Design the moving plate of a delta robot. Take z from the plane of its six ball joints. They stand in pairs at 330°, 210° and 90°, on lines 57 mm from the tool axis, each ball 47.5 mm from the pair's middle; their M8 studs seat 16.5 mm inside the balls, with 14 mm of thread. From below comes a bearing housing with a 40 mm spigot, 4.5 mm long, and a 58 mm shoulder at z = −13. From above comes a geared motor with a 56 mm flange at z = −8. Four M3 screws on a 50 mm circle, the first at 75°, clamp all three. A cover with a 64.4 mm bore goes over the motor, held by three radial M3 screws at z = 18, one over each pair of balls, and must seal. An M16 × 1.5 cable gland enters at 30°. One ball can load it with 460 N. Every gram is accelerated; cells are sprayed. 200 a year.

Six stud seats and a bore must lie true to each other, and there are only 200 a year, so I mill it from 6061 and anodise it.

The plan is a 74 mm hub with three 34 mm spokes, each ending in a cross bar 62 mm long, whose ends are the stud seats. The bars are 18 × 18 mm, with their outer edges rounded. A 460 N pull acts 30 mm beyond the spoke, and 14 N m on that section with its M8 hole is under 20 MPa. The two tapped holes in a bar stop 20 mm apart.

The hub is bored 40 H7 for the spigot and opened to 56.5 mm above, leaving a 5 mm floor that the screws clamp. A 64 mm collar rises to z = 26 inside the cover. It carries an O-ring groove at z = 13, below the three screws. Their holes run through the collar into the motor's well, so each head needs a sealing washer, and the bearing housing's shoulder is set in sealant. A boss on the hub gives the gland's thread its depth.

The part in CadQuery (millimetres):

```python
"""Platform."""

import math
import cadquery as cq

AZIMUTHS = (330, 210, 90)  # right, left and rear arm
PLATFORM_R = 57
PITCH = {3: 0.5, 4: 0.7, 5: 0.8, 6: 1, 8: 1.25, 10: 1.5, 12: 1.75}
CLEAR = {3: 3.4, 4: 4.5, 5: 5.5, 6: 6.6, 8: 9, 10: 11, 12: 13.5}
LEAD_IN = 0.5
STUD_SEAT = 31
STUD_THREAD = 14
PLATFORM_T, CROSS_BAR, CROSS_BAR_ROUND, SPOKE_W, PLATFORM_HUB, PLATFORM_BLEND = 18, 18, 8, 34, 74, 5.5
COLLAR_D = 64
COLLAR_Z = 26
FOOT_Z = -13
WELL_D = 56.5
WELL_Z = -8
SPIGOT_D = 40
WRIST_PCD = 50
CAP_D = 69.5
CAP_SCREW_Z = 18
O_RING_Z = 13
O_RING_GROOVE = (61.3, 2.7)
GLAND_AZIMUTH, GLAND_R, GLAND_Z, GLAND_BOSS = 30, 42, -2, 24  # on the far side, between two arms and under the sweep of their rods
GLAND_D, GLAND_PITCH, GLAND_THREAD, GLAND_WAY = 16, 1.5, 10.5, 15.5


def polar(r, angle):
    return (r * math.cos(math.radians(angle)), r * math.sin(math.radians(angle)))


def ring_of(diameter, count, start=0):
    return [polar(diameter / 2, start + 360 * k / count) for k in range(count)]


def turned(body, angle):
    return body.rotate((0, 0, 0), (0, 0, 1), angle)


def hole(plane, d, depth):
    return cq.Workplane(plane).circle(d / 2).extrude(-depth)


def tap_drill(size, depth):
    """Diameter and depth of the hole under a blind thread."""
    return round(size - PITCH[size], 1), depth + 3 * PITCH[size]


def tapped(plane, size, depth):
    return hole(plane, size, depth).union(hole(plane, *tap_drill(size, depth)))


def along_y(y, x=0, z=0, way=1):
    """A place on a face across y, whose z axis leaves the face toward way."""
    return cq.Plane(origin=(x, y, z), xDir=(1, 0, 0), normal=(0, way, 0))


WRIST_TURN = GLAND_AZIMUTH + 45  # the servo's flats face the four screws, so that a key passes
WRIST_SCREWS = ring_of(WRIST_PCD, 4, WRIST_TURN)


def hub(d, height):
    """A disc with the boss for the cable gland."""
    boss = cq.Workplane("XY").center(GLAND_R / 2, 0).rect(GLAND_R, GLAND_BOSS).extrude(height)
    body = (
        cq.Workplane("XY")
        .circle(d / 2)
        .extrude(height)
        .union(boss)
        .edges("|Z")
        .edges("<X")
        .fillet(PLATFORM_BLEND)
    )
    return turned(body, GLAND_AZIMUTH)


def spider():
    """A hub with three spokes, each ending in a cross bar."""
    bar = cq.Workplane("XY").box(CROSS_BAR, 2 * STUD_SEAT, PLATFORM_T).translate((PLATFORM_R, 0, 0))
    spoke = cq.Workplane("XY").box(PLATFORM_R, SPOKE_W, PLATFORM_T).translate((PLATFORM_R / 2, 0, 0))
    arm = bar.union(spoke)
    body = cq.Workplane("XY").circle(PLATFORM_HUB / 2).extrude(PLATFORM_T / 2, both=True)
    for k in range(3):
        body = body.union(turned(arm, 120 * k))

    inner = math.hypot(PLATFORM_R - CROSS_BAR / 2, SPOKE_W / 2)
    body = (
        body.edges("|Z")
        .filter(lambda e: math.hypot(e.Center().x, e.Center().y) < inner + 0.1)
        .fillet(PLATFORM_BLEND)
    )
    rim = PLATFORM_R + CROSS_BAR / 2
    body = (
        body.edges()
        .filter(lambda e: abs(math.hypot(e.Center().x, e.Center().y) - rim) < 0.01 and abs(e.Center().z) > 1)
        .fillet(CROSS_BAR_ROUND)
    )
    return turned(body, AZIMUTHS[0])


collar = cq.Workplane("XY").circle(COLLAR_D / 2).extrude(COLLAR_Z).faces(">Z").edges().chamfer(LEAD_IN)
o_ring_groove = (
    cq.Workplane("XY", origin=(0, 0, O_RING_Z - O_RING_GROOVE[1] / 2))
    .circle(CAP_D / 2)
    .circle(O_RING_GROOVE[0] / 2)
    .extrude(O_RING_GROOVE[1])
)
top = cq.Workplane("XY", origin=(0, 0, COLLAR_Z))

platform = (
    spider()
    .union(hub(PLATFORM_HUB, PLATFORM_T).translate((0, 0, -PLATFORM_T / 2)))
    .union(hub(COLLAR_D, FOOT_Z))
    .union(collar)
    .cut(o_ring_groove)
    .copyWorkplane(top)
    .hole(WELL_D, COLLAR_Z - WELL_Z)
    .copyWorkplane(top)
    .hole(SPIGOT_D, COLLAR_Z - FOOT_Z)  # H7, the wrist housing's spigot
    .copyWorkplane(top)
    .pushPoints(WRIST_SCREWS)
    .hole(CLEAR[3], COLLAR_Z - FOOT_Z)
)
platform = (
    platform.faces("<Z")
    .edges("%CIRCLE")
    .filter(lambda e: abs(e.radius() - SPIGOT_D / 2) < 0.01)
    .chamfer(LEAD_IN)
)

cap_screw = cq.Plane(origin=(CAP_D / 2 - 0.5, 0, CAP_SCREW_Z), xDir=(0, 1, 0), normal=(1, 0, 0))
for az in AZIMUTHS:
    for way in (-1, 1):
        stud = tapped(along_y(way * STUD_SEAT, PLATFORM_R, 0, way), 8, STUD_THREAD + 3)
        platform = platform.cut(turned(stud, az))
    platform = platform.cut(turned(hole(cap_screw, 3, 10), az))

gland_place = along_y(GLAND_R, 0, GLAND_Z)
gland = hole(gland_place, GLAND_D, GLAND_THREAD).union(hole(gland_place, GLAND_D - GLAND_PITCH, GLAND_WAY))
platform = platform.cut(turned(gland, GLAND_AZIMUTH - 90))

result = platform
```
